A toy leg ends in a roller inside a stuffed plush paw. This piece closes the roller's bay on the inner side. Datum: the roller's axis, 9 mm above the floor, and the open rim of the leg's core.
- Roller: 18 mm across, 8 mm wide, reaching 1.7 mm beyond the rim; it must turn freely.
- Its 2 mm steel pin is pressed into the core from this side. The pin's head is 3.6 mm wide, and its underside lies 3.5 mm beyond the rim.
- Core: 24 mm long outside, 21 mm inside. Its bay ends in a 1.2 mm rib, 11 to 12.2 mm above the axis. Its sole is 1.5 mm thick, with the underside 4.5 mm below the axis.
- Plush, 1 mm thick, must be glued on just above the sole.
- Carries its share of a 0.5 kg toy, and drops from 850 mm.
- Keeps loose fibre off the roller.
- 400,000 a year.

It is a shallow ABS tray that meets the core rim to rim. The floor stands 2 mm beyond the rim, which leaves the roller 0.3 mm at its side. The floor is 1.5 mm thick, so its outer face comes exactly under the pin's head. The pin therefore does two jobs: it bears the roller, with its second support here, and holds the cap on without a screw.

Two 2 mm pegs reach into the upper corners of the core's bay and stop the cap from turning about the pin.

Along the bottom runs half of the hard sole, 1.5 mm thick, with an 18.5 mm opening for the roller. It stands out 3 mm on three sides, as a ledge on which the plush is glued, so cloth and fibre end above the roller's gap. All walls draft from the rim, where the mould parts.

CAD program (CadQuery, mm):

```python
"""Paw cap. It shuts the roller's bay against fibre, bears the pin's other end, and is the seat for its head.
Drawn about the leg's hip, with y up and z toward the leg's outer side: the roller's axis lies at y = -76, the core's rim at z = 36.5."""

import math
import cadquery as cq

HIP_Z = 85
SOLE_Z = 6
WALL = 1.5
DRAFT = 1
FINE_DRAFT = 0.5
LEAD = 0.3
PIN_D = 2
CORE_W = 24
CORE_L = HIP_Z - SOLE_Z + WALL
CORE_RIM = 36.5
CORE_X = 44.5
ROLLER_D = 18
ROLLER_W = 8
ROLLER_DROP = HIP_Z - ROLLER_D / 2
ROLLER_X = CORE_X - WALL - 0.2
CORE_BAYS, CORE_RIB, SOLE_LIP = 5, 1.2, 3                   # the lowest bay holds the roller
PAW_CAP_X, PAW_CAP_H = ROLLER_X - ROLLER_W - 0.3 - WALL, CORE_L / CORE_BAYS + CORE_RIB / 2


def level(z):
    return cq.Workplane("XY", origin=(0, 0, z))


def boss(d, root, tip, *places, draft=FINE_DRAFT, lead=LEAD):
    """Round bosses along z, d wide at the root and drafted toward the tip, which has a lead-in."""
    height = tip - root
    end = d - 2 * height * math.tan(math.radians(draft))
    stud = cq.Workplane(obj=cq.Solid.makeCone(d / 2, end / 2, height)).faces(">Z").edges().chamfer(lead)
    studs = cq.Workplane("XY")
    for x, y in places:
        studs = studs.add(stud.translate((x, y, root)))
    return studs.combine()


def rib(width, length, root, tip, *places):
    """Rectangular ribs or pockets along z, drafted toward the tip."""
    return level(root).pushPoints(places).rect(width, length).extrude(tip - root, taper=DRAFT)


def roller_gap(floor):
    """The half of the sole's opening that reaches from the rim to this floor."""
    return rib(ROLLER_D + 0.5, 3 * WALL, CORE_RIM, floor, (0, WALL / 2 - CORE_L))


def sole(back):
    """Half of the hard sole. Its lip stands out on three sides, and the fur is glued on top of it."""
    reach = CORE_RIM - back + SOLE_LIP
    return (
        level(CORE_RIM)
        .center(0, WALL / 2 - CORE_L)
        .rect(CORE_W + 2 * SOLE_LIP, WALL)
        .extrude(-reach, taper=FINE_DRAFT)
        .faces("<Z")
        .edges("|Y")
        .fillet(SOLE_LIP)
    )


middle, floor, peg = (0, PAW_CAP_H / 2 - CORE_L), PAW_CAP_X + WALL, 2
# two pegs locate in the bay's upper corners
corners = [(s * (CORE_W / 2 - WALL - peg / 2 - 0.1), PAW_CAP_H - CORE_L - CORE_RIB - peg / 2 - 0.1) for s in (1, -1)]
outside = cq.Plane(origin=(0, 0, PAW_CAP_X), xDir=(1, 0, 0), normal=(0, 0, -1))

cap = (
    rib(CORE_W, PAW_CAP_H, CORE_RIM, PAW_CAP_X, middle)
    .cut(rib(CORE_W - 2 * WALL, PAW_CAP_H - WALL - CORE_RIB, CORE_RIM, floor, (0, middle[1] + (WALL - CORE_RIB) / 2)))
    .union(sole(PAW_CAP_X))
    .cut(roller_gap(floor))
    .union(rib(peg + 1, peg + 1, floor, CORE_RIM, *corners))
    .union(boss(peg, CORE_RIM, CORE_RIM + 1.5, *corners))
    .copyWorkplane(cq.Workplane(outside))
    .pushPoints([(0, ROLLER_DROP)])                         # y points down on the outside
    .cskHole(PIN_D + 0.1, PIN_D + 0.1 + LEAD, 90)
)

result = cap
```
